We need the rear end of a stepper motor, 20,000 a year. It holds the rear bearing and its spring, and carries the encoder and the power lead's hood. Datum: the stator's rear face, z rearward, y up.

- Stator 86 mm square, its corners notched 28.5 mm from the middle to clear mounting bolts on a 69.6 mm square; bore 52.16 mm. M4 clamping screws at x ±38, y ±23.7 reach z = 11.3.
- Bearing 32 × 9 mm, from z = -0.5 to 8.5. Behind it come a 31.5 × 0.5 mm shim, a 29.6 mm spring working at 4 mm, and a 0.5 mm shim. A blow may move the bearing back only 0.5 mm at nominal sizes, and 0.14 to 1.15 mm over the tolerances.
- Shaft behind the bearing: 10 mm.
- Connection board: 78.7 mm across flats, 55 mm bore; posts through it reach z = 13. Its header, 9.7 mm wide, ends at y = 37.9, z = 17.5. A plug 6.9 mm wide enters it from above.
- Encoder seat at z = 25: 46.88 mm pilot, 2 mm deep; M3 screws on a 60 mm circle at 0, 30, 150, 180 and 270°.
- Hood seat at y = 42.3, 26 mm wide; M3 screws at x ±8.5, z = 19.

Loads: 89 N across the bearing and 88 N from the spring.

Most of this shape is hollow and the volume is 20,000, so it is die-cast in A380, then turned, milled, tapped and painted.

A 52.15 mm spigot centres it in the stator bore. From the same side, the lathe cuts the 32.01 mm bearing pocket to z = 9.5. The shim ends at z = 9, which leaves the 0.5 mm of travel. A 30 mm recess runs on to z = 13.5 for the spring; it is narrower than the 31.5 mm shim, so its edge is the stop.

The room for the board is 80 mm across flats. A notch 10.5 mm wide, reaching z = 19, admits the plug from above. The hood's flat is milled across it.

The back wall is 3.5 mm thick, too thin for good M3 threads. Bosses inside bring them to 9.5 mm. A 47 mm register centres the encoder. The bearing boss and the corners are cored out to keep the walls even.

The model, in FreeCAD:

```python
"""Rear bell."""

import math
import FreeCAD as App
import Part
from FreeCAD import Vector

FRAME = 86
FRONT_L = 14  # front bell, from the flange face
STACK_L = 58
REAR_L = 25
EDGE = 0.3
MOUNT_SQUARE = 69.6
NOTCH = 28.5  # from the middle to the corner notches, which clear the mounting bolts
STACK_EDGE_R = 2
TIE_X = 38
TIE_Y = 23.7
TIE_D = 4
TIE_THREAD_L = 13
STOCK, DRAFT_OUT, DRAFT_IN = 0.5, 1, 2  # machining stock, and draft in degrees
REAR_ROOM = 40
ROOM_R = 3
BOSS_D, SPIGOT_H, SPIGOT_PLAY = 53, 1.5, 0.01
CORING_D = 4.6  # blind holes that lighten the thick corners
REAR_CORING = (37.6, 45)
CORING_RIB, CORING_L, REAR_CORING_L, CAST_R = 3, 11, 12, 0.6
REAR_WALL, HUB_END, RECESS_D, REGISTER_D, REGISTER_L, REAR_OPENING_D = 3.5, 16.5, 46.2, 47, 3, 12.5
REAR_RELIEF_D, REAR_RELIEF = 22, 1
LEAD_NOTCH_W, LEAD_NOTCH_L, HOOD_BOSS_H = 10.5, 19, 7
POLES = 8
SHOE = 27.7
ROTOR_D, AIR_GAP = 52, 0.08
BORE_D = ROTOR_D + 2 * AIR_GAP
REAR_BEARING = (15, 32, 9, 20.4)
BEARING_PLAY = 0.01
REAR_BEARING_Z = 71.5
WAVE_H = 4
WAVE_BORE = 30
SHIM_T = 0.5
END_FLOAT = 0.5  # a blow on the shaft brings the bearing's shim against a step; 0.14 to 1.15 over the tolerances, with no choice of shims
HOOD_SEAT, HOOD_SEAT_W = 42.3, 26.4  # milled into the rear bell
HOOD_SCREW_X = 8.5
HOOD_SCREW_Z = 19
SCREW_D = 3
ENCODER_CIRCLE = 60
COVER_SCREWS = (30, 150, 270)
BASE_SCREWS = (0, 180)
REAR_Z = FRONT_L + STACK_L
SHIM_Z = REAR_BEARING_Z + REAR_BEARING[2]
WAVE_Z = SHIM_Z + SHIM_T
REAR_STOP = WAVE_Z + END_FLOAT - REAR_Z
REAR_FLOOR = WAVE_Z + WAVE_H + SHIM_T - REAR_Z
SPIGOT_D = BORE_D - SPIGOT_PLAY
TIE_SPOTS = [(x, y) for x in (TIE_X, -TIE_X) for y in (TIE_Y, -TIE_Y)]


def polar(r, angle):
    return r * math.cos(math.radians(angle)), r * math.sin(math.radians(angle))


def turned(points):
    """A solid turned about z from a half section through (radius, z)."""
    corners = [Vector(r, 0, z) for r, z in points]
    face = Part.Face(Part.makePolygon(corners + corners[:1]))
    return face.revolve(Vector(0, 0, 0), Vector(0, 0, 1), 360)


def outline(arcs, z, inset=0):
    """A smooth closed wire through arcs (x, y, radius, start, end), with lines between them."""
    curves = []
    for x, y, r, start, end in arcs:
        r -= math.copysign(inset, end - start)
        spots = [polar(r, a) for a in (start, (start + end) / 2, end)]
        curves.append([Vector(x + dx, y + dy, z) for dx, dy in spots])
    edges = []
    for curve, following in zip(curves, curves[1:] + curves[:1]):
        edges.append(Part.Arc(*curve).toShape())
        if curve[2].distanceToPoint(following[0]) > 1e-6:
            edges.append(Part.LineSegment(curve[2], following[0]).toShape())
    return Part.Wire(edges)


def drafted(arcs, z, depth, draft):
    """A prism on an outline at the height z, narrowing towards its far end."""
    inset = abs(depth) * math.tan(math.radians(draft))
    return Part.makeLoft([outline(arcs, z), outline(arcs, z + depth, inset)], True, True)


def pins(d, z, depth, draft, spots=((0, 0),)):
    """Round drafted pins."""
    end_r = d / 2 - abs(depth) * math.tan(math.radians(draft))
    way = Vector(0, 0, math.copysign(1, depth))
    return [Part.makeCone(d / 2, end_r, abs(depth), Vector(x, y, z), way) for x, y in spots]


def octagon(side, radius):
    reach = (side - radius) / math.cos(math.pi / POLES)
    step = 360 / POLES
    return [(*polar(reach, (i + 0.5) * step), radius, i * step, (i + 1) * step) for i in range(POLES)]


def body_outline(edge_r):
    """The square with its corners notched round the mounting bolts."""
    far, near, bolt = FRAME / 2 - edge_r, NOTCH - edge_r, MOUNT_SQUARE / 2
    arcs = []
    for c, s, turn in ((1, 0, 0), (0, 1, 90), (-1, 0, 180), (0, -1, 270)):
        for x, y, r, start, end in (
            (far, near, edge_r, 0, 90),
            (bolt, bolt, bolt - NOTCH, 270, 180),
            (near, far, edge_r, 0, 90),
        ):
            arcs.append((x * c - y * s, x * s + y * c, r, start + turn, end + turn))
    return arcs


def arc_pocket(inner_d, outer_d, rib, count, corner_r):
    """One pocket, about the x axis, of a ring parted by ribs."""
    inner, outer, half = inner_d / 2, outer_d / 2, 180 / count
    away = rib / 2 + corner_r
    a = half - math.degrees(math.asin(away / (outer - corner_r)))
    b = half - math.degrees(math.asin(away / (inner + corner_r)))
    return [
        (0, 0, outer, -a, a),
        (*polar(outer - corner_r, a), corner_r, a, half + 90),
        (*polar(inner + corner_r, b), corner_r, half + 90, 180 + b),
        (0, 0, inner, b, -b),
        (*polar(inner + corner_r, -b), corner_r, 180 - b, 270 - half),
        (*polar(outer - corner_r, -a), corner_r, 270 - half, 360 - a),
    ]


def cored(piece, end, radius=CAST_R):
    """What a core of the die leaves hollow: drafted, with a rounded end."""
    edges = [e for e in piece.Edges if all(abs(v.Z - end) < 0.01 for v in e.Vertexes)]
    return piece.makeFillet(radius, edges)


CORING_SPOTS = [(y, x) for x, y in TIE_SPOTS]


def spigot_cut(seat, way):
    """What the lathe takes off a bell on the stack's side: seat, spigot with its lead-in, and the boss's end."""
    r, top, root = SPIGOT_D / 2, seat + way * SPIGOT_H, seat - way * STOCK
    return turned([(FRAME, seat), (SHOE, seat), (SHOE, root), (r, root), (r, top - way * EDGE), (r - EDGE, top), (0, top), (0, top + way), (FRAME, top + way)])


def pocket_cut(bearing, mouth, floor):
    r, way = (bearing[1] + BEARING_PLAY) / 2, math.copysign(1, floor - mouth)
    return turned([(0, mouth), (r + 0.5, mouth), (r, mouth + way * 0.5), (r, floor), (0, floor)])


def lead_notch(y0, y1):
    """The notch through which the power lead's plug reaches its header, from y0 up to y1."""
    low, high = LEAD_NOTCH_W / 2, LEAD_NOTCH_W / 2 - (LEAD_NOTCH_L + STOCK) / math.tan(math.radians(87))
    corners = [Vector(x, y0, z) for x, z in ((-low, -STOCK), (low, -STOCK), (high, LEAD_NOTCH_L), (-high, LEAD_NOTCH_L))]
    notch = Part.Face(Part.makePolygon(corners + corners[:1])).extrude(Vector(0, y1 - y0, 0))
    edges = [e for e in notch.Edges if abs(e.CenterOfMass.z - LEAD_NOTCH_L) < 0.01 and abs(e.Length - (y1 - y0)) < 0.01]
    return notch.makeFillet(1.5, edges)


ENCODER_SPOTS = [polar(ENCODER_CIRCLE / 2, a) for a in COVER_SCREWS + BASE_SCREWS]


def rear_bell_casting():
    """As it leaves the die, which parts at the stack's seat. z = 0 is that seat."""
    seat, top, back, floor = -STOCK, -STOCK - SPIGOT_H, REAR_L + STOCK, REAR_L - REAR_WALL
    bell = drafted(body_outline(STACK_EDGE_R), seat, back - seat, DRAFT_OUT)
    bell = bell.cut(cored(drafted(octagon(REAR_ROOM, ROOM_R), seat, floor - seat, DRAFT_IN), floor, 1.5))
    bell = bell.fuse(turned([(0, top), (BOSS_D / 2, top), (BOSS_D / 2 + 0.7, floor - 1), (BOSS_D / 2 + 1.8, floor), (0, floor)]))
    # bosses for the screws of the encoder and of the hood
    bosses = []
    for angle in COVER_SCREWS + BASE_SCREWS:
        bosses.append([
            (*polar(ENCODER_CIRCLE / 2, angle), SCREW_D, angle - 90, angle + 90),
            (*polar(ENCODER_CIRCLE / 2 - 3, angle), SCREW_D, angle + 90, angle + 270),
        ])
    for x in (HOOD_SCREW_X, -HOOD_SCREW_X):
        left, right = x - SCREW_D + 1, x + SCREW_D - 1
        low, high = HOOD_SEAT - HOOD_BOSS_H + 1, HOOD_SEAT - 2
        bosses.append([(right, high, 1, 0, 90), (left, high, 1, 90, 180), (left, low, 1, 180, 270), (right, low, 1, 270, 360)])
    for boss in bosses:
        bell = bell.fuse(drafted(boss, floor, -6, DRAFT_IN))
    bell = bell.removeSplitter()

    hollows = [lead_notch(REAR_ROOM - 2, FRAME)]
    for d, z, end in (
        (REAR_BEARING[1] - STOCK, top, REAR_STOP - STOCK),
        (WAVE_BORE - 2 * STOCK, REAR_STOP - STOCK, REAR_FLOOR - STOCK),
        (REAR_RELIEF_D, REAR_FLOOR - STOCK, REAR_FLOOR + REAR_RELIEF),
    ):
        hollows += [cored(pin, end) for pin in pins(d, z, end - z, DRAFT_IN)]
    # the boss is cored out from behind
    hollows += pins(RECESS_D, back, HUB_END - back, DRAFT_IN)
    pocket = cored(drafted(arc_pocket(*REAR_CORING, CORING_RIB, 4, 1.4), HUB_END, -REAR_CORING_L, DRAFT_IN), HUB_END - REAR_CORING_L)
    hollows += [pocket.rotated(Vector(0, 0, 0), Vector(0, 0, 1), a) for a in (0, 90, 180, 270)]
    hollows += pins(REAR_OPENING_D, HUB_END, REAR_FLOOR - HUB_END, DRAFT_IN)
    # the thick corners are cored from both ends
    hollows += [cored(pin, seat + CORING_L) for pin in pins(CORING_D, seat, CORING_L, DRAFT_IN, CORING_SPOTS)]
    hollows += [cored(pin, back - CORING_L) for pin in pins(CORING_D, back, -CORING_L, DRAFT_IN, CORING_SPOTS)]
    hollows += pins(TIE_D - 1, seat, 9, 1.5, TIE_SPOTS)
    hollows += pins(CORING_D + 0.4, back, TIE_THREAD_L - back, DRAFT_IN, TIE_SPOTS)
    for hollow in hollows:
        bell = bell.cut(hollow)
    return bell.removeSplitter()


HOOD_SCREW_SPOTS = [(HOOD_SCREW_X, HOOD_SCREW_Z), (-HOOD_SCREW_X, HOOD_SCREW_Z)]

r, end = REGISTER_D / 2, REAR_L
bell = rear_bell_casting()
cuts = [
    spigot_cut(0, -1),
    pocket_cut(REAR_BEARING, -SPIGOT_H, REAR_STOP),
    Part.makeCylinder(WAVE_BORE / 2, REAR_FLOOR - REAR_STOP, Vector(0, 0, REAR_STOP)),  # recess for the wave washer
    turned([(FRAME, end), (r + 0.5, end), (r, end - 0.5), (r, end - REGISTER_L), (0, end - REGISTER_L), (0, end + 1), (FRAME, end + 1)]),
]
cuts += [Part.makeCylinder(TIE_D / 2, TIE_THREAD_L, Vector(x, y, 0)) for x, y in TIE_SPOTS]  # M4
cuts += [Part.makeCylinder(SCREW_D / 2, REAR_WALL + 6, Vector(x, y, end), Vector(0, 0, -1)) for x, y in ENCODER_SPOTS]  # M3
cuts.append(Part.makeBox(HOOD_SEAT_W, 2, end, Vector(-HOOD_SEAT_W / 2, HOOD_SEAT, 0)))  # seat of the hood
cuts += [Part.makeCylinder(SCREW_D / 2, 8, Vector(x, HOOD_SEAT, z), Vector(0, -1, 0)) for x, z in HOOD_SCREW_SPOTS]  # M3
for tool in cuts:
    bell = bell.cut(tool)

result = bell.removeSplitter()
Part.show(result)
```
